One piece is to join a servo's last wheel to its splined output. Datum: lower end, z up, +x toward the stop pin's long end.

- Bearings: 4 x 8 x 2 from z = 0; 6 x 10 x 2.5 from 10.85, inner ring 6.8 outside. Axial play 0.15.
- Driving pinion: module 0.4, 12 teeth, shift +0.7, 20° pressure angle, 8.4 centres, toothed from z = 7.7 to 10.5.
- A 12.0 wheel on that axis turns from z = 5.95 to 7.7.
- Arm: 25-tooth spline, 5.9 over 5.4, from z = 15 to 18; M2.6 screw reaching 4.2 deep.
- A rubber ring of 6 mm bore runs at z = 13.9, fitted over the spline.
- Sensor coupling: D plug for a socket 3.0 across, 2.6 over the flat, up to z = 2.3, flat toward +x.
- Stop pin: 2 mm, along x, at z = 4.
- Loads: 0.75 N m; 100 N across at z = 19.

The neighbouring 12.0 wheel leaves 8.4 - 6.0 = 2.4 mm beside the axis. The shaft is therefore thinned to a 4.5 stem there, with 0.15 to spare. Drive torque goes upward from the wheel, through the full 6 mm journal; the stem sees it only at the stop.

The wheel has 30 teeth, shift -0.7, and a 2.55 face. At 125 N it needs steel: 16MnCr5, case-hardened, with ground journals. A 6.8 collar, 0.2 high, touches only the inner ring.

The blank is cold headed with its D socket, which would be slow to cut, then turned. The socket is 2.4 deep and its flat lets the sensor in one way only.

The spline is rolled, and a 0.4 ramp below it leads bearing and rubber ring onto the journal. The M2.6 thread is 5 deep. In the worst pull the stem bends at about 90 MPa across the stop pin's hole, and the journal at 33.

The model, in build123d:

```python
"""Output gear."""

import math
from build123d import *

SEAM_Z = 16.6  # upper seam, and the top of the gear deck
LEAD_IN, FINE_LEAD_IN = 0.3, 0.15  # the fine one where a wall or seat is under 1
HORN_SCREW_D = 2.6
MESH_4 = (0.4, 12, 30, 0.7)
TOPPING = 0.1  # pinions are shifted out and topped, wheels are shifted in
PRESSURE_ANGLE, BACKLASH = 20, 0.01  # with the play of pin and journals, 0.7 degrees of lash at the horn


def wheel(mesh):
    return mesh[0], mesh[2], -mesh[3]


def tip_d(gear):
    module, count, shift = gear
    return module * (count + 2 + 2 * shift) - (TOPPING if shift > 0 else 0)


def root_d(gear):
    module, count, shift = gear
    return module * (count - 2.5 + 2 * shift)


GEAR_GAP, FACE_GAP = 0.15, 0.25  # beside the tips of a wheel, and over its face
FIRST_L = 3.1
THIRD_FACE = 1.75
SHIM_T = 0.1
FIRST_Z = SEAM_Z + GEAR_GAP
THIRD_Z = FIRST_Z + FIRST_L + SHIM_T
LOWER_BEARING = (4, 8, 2)  # MR84: bore, outside, width
UPPER_BEARING = (6, 10, 2.5)  # MR106, the largest that the roof has room for
SHAFT_Z, UPPER_BEARING_Z, SHAFT_TOP_Z = 14, 24.85, 32
SHAFT_PLAY = 0.15
STEM_D, STEM_R, COLLAR_D, COLLAR_T = 4.5, 0.3, 6.8, 0.2  # the stem, under the wheel, is outside the drive's path
OUTPUT_WHEEL_Z = THIRD_Z + THIRD_FACE + FACE_GAP
OUTPUT_FACE = UPPER_BEARING_Z - SHAFT_PLAY - COLLAR_T - OUTPUT_WHEEL_Z
SPLINE_TEETH, SPLINE_D, SPLINE_ROOT_D, SPLINE_L = 25, 5.9, 5.4, 3
RAMP_L = 0.4  # leads bearing and shaft ring from the spline onto the journal
TAP_DEPTH, TAP_DRILL, TAP_DRILL_DEPTH = 5, 2.15, 5.9
SOCKET_D, SOCKET_FLAT, SOCKET_DEPTH = 3, 2.6, 2.4  # D socket, its flat toward the stop pin: the sensor goes in one way only
DRILL_ANGLE = 140
STOP_PIN_D = 2
STOP_PIN_Z = 18
HANG = (Align.CENTER, Align.CENTER, Align.MAX)


def polar(r, angle, x=0.0):
    return x + r * math.cos(math.radians(angle)), r * math.sin(math.radians(angle))


def level(z):
    return Plane.XY.offset(z)


def teeth(gear, z=0.0, top=None, backlash=BACKLASH):
    """Involute outline at height z with a tooth on +X; top: the diameter that its tips are turned to."""
    module, count, shift = gear
    alpha = math.radians(PRESSURE_ANGLE)
    pitch = module * count / 2
    base, root, tip = pitch * math.cos(alpha), root_d(gear) / 2, (top or tip_d(gear)) / 2
    thick = module * (math.pi / 2 + 2 * shift * math.tan(alpha)) - backlash

    def half(r):
        roll = math.acos(base / max(r, base))
        return math.degrees(thick / 2 / pitch + math.tan(alpha) - alpha - math.tan(roll) + roll)

    radii = [root + (tip - root) * k / 4 for k in range(5)]
    step, edges = 360 / count, []
    for k in range(count):
        mid = k * step
        rise = [Vector(*polar(r, mid - half(r)), z) for r in radii]
        fall = [Vector(*polar(r, mid + half(r)), z) for r in radii[::-1]]
        edges += [
            Edge.make_spline(rise),
            Edge.make_three_point_arc(rise[-1], (*polar(tip, mid), z), fall[0]),
            Edge.make_spline(fall),
            Edge.make_three_point_arc(fall[-1], (*polar(root, mid + step / 2), z), (*polar(root, mid + step - half(root)), z)),
        ]
    return Face(Wire(edges))


def spline(play=0.0, turn=0.0):
    """The corners of the output spline, with a tooth at angle turn."""
    corners = ((SPLINE_ROOT_D, -0.42), (SPLINE_D, -0.08), (SPLINE_D, 0.08), (SPLINE_ROOT_D, 0.42))
    return [polar(d / 2 + play, turn + (k + share) * 360 / SPLINE_TEETH) for k in range(SPLINE_TEETH) for d, share in corners]


def countersink(d, z, way, angle=90):
    """The cone that a spot drill leaves, d across at height z."""
    return Solid.make_cone(d / 2, 0, d / 2 / math.tan(math.radians(angle / 2)), Plane((0, 0, z), z_dir=(0, 0, way)))


def flatted(d, across, z=0.0):
    """A round section with a flat toward +X."""
    with BuildSketch(level(z)) as section:
        Circle(d / 2)
        with Locations((across - d / 2, 0)):
            Rectangle(d, d, align=(Align.MIN, Align.CENTER), mode=Mode.SUBTRACT)
    return section.sketch


def drilled(d, depth, z, way):
    """A blind hole with the drill's point, from height z up (way 1) or down (-1)."""
    point = d / 2 / math.tan(math.radians(DRILL_ANGLE / 2))
    with BuildPart() as hole:
        with BuildSketch(Plane.XZ):
            Polygon((0, z), (d / 2, z), (d / 2, z + way * depth), (0, z + way * (depth + point)), align=None)
        revolve(axis=Axis.Z)
    return hole.part


SHAFT_L = SHAFT_TOP_Z - SHAFT_Z
WHEEL_FROM = OUTPUT_WHEEL_Z - SHAFT_Z
WHEEL_TO = WHEEL_FROM + OUTPUT_FACE
COLLAR_TO = WHEEL_TO + COLLAR_T
SPLINE_FROM = SHAFT_L - SPLINE_L
JOURNAL_TO = SPLINE_FROM - RAMP_L

lower, upper = LOWER_BEARING[0] / 2, UPPER_BEARING[0] / 2
with BuildPart() as part:
    with BuildSketch(Plane.XZ) as section:
        Polygon((0, 0), (lower - FINE_LEAD_IN, 0), (lower, LEAD_IN), (lower, LOWER_BEARING[2]), (STEM_D / 2, LOWER_BEARING[2]),
                (STEM_D / 2, WHEEL_FROM), (COLLAR_D / 2, WHEEL_FROM), (COLLAR_D / 2, COLLAR_TO), (upper, COLLAR_TO), (upper, JOURNAL_TO),
                (upper - RAMP_L, SPLINE_FROM), (0, SPLINE_FROM), align=None)
        fillet(section.vertices().sort_by_distance((STEM_D / 2, WHEEL_FROM, 0))[0], STEM_R)
    revolve(axis=Axis.Z)
    extrude(teeth(wheel(MESH_4), WHEEL_FROM), OUTPUT_FACE)
    with BuildSketch(level(JOURNAL_TO)):
        Polygon(*spline(), align=None)
    extrude(amount=SHAFT_L - JOURNAL_TO)
    with BuildSketch(Plane.XZ):
        Polygon((SPLINE_D / 2 - LEAD_IN, SHAFT_L), (SPLINE_D / 2 + LEAD_IN, SHAFT_L - 2 * LEAD_IN), (SPLINE_D / 2 + LEAD_IN, SHAFT_L), align=None)
    revolve(axis=Axis.Z, mode=Mode.SUBTRACT)
    # Thread for the horn screw
    add(drilled(TAP_DRILL, TAP_DRILL_DEPTH, SHAFT_L, -1), mode=Mode.SUBTRACT)
    with Locations((0, 0, SHAFT_L)):
        Cylinder(HORN_SCREW_D / 2, TAP_DEPTH, align=HANG, mode=Mode.SUBTRACT)
    # D socket for the sensor coupling
    extrude(flatted(SOCKET_D, SOCKET_FLAT), SOCKET_DEPTH, mode=Mode.SUBTRACT)
    add(countersink(SOCKET_D + LEAD_IN, 0, 1), mode=Mode.SUBTRACT)
    # Cross hole for the stop pin
    with Locations(Location((0, 0, STOP_PIN_Z - SHAFT_Z), (0, 90, 0))):
        Cylinder(STOP_PIN_D / 2, COLLAR_D, mode=Mode.SUBTRACT)

result = part.part
```
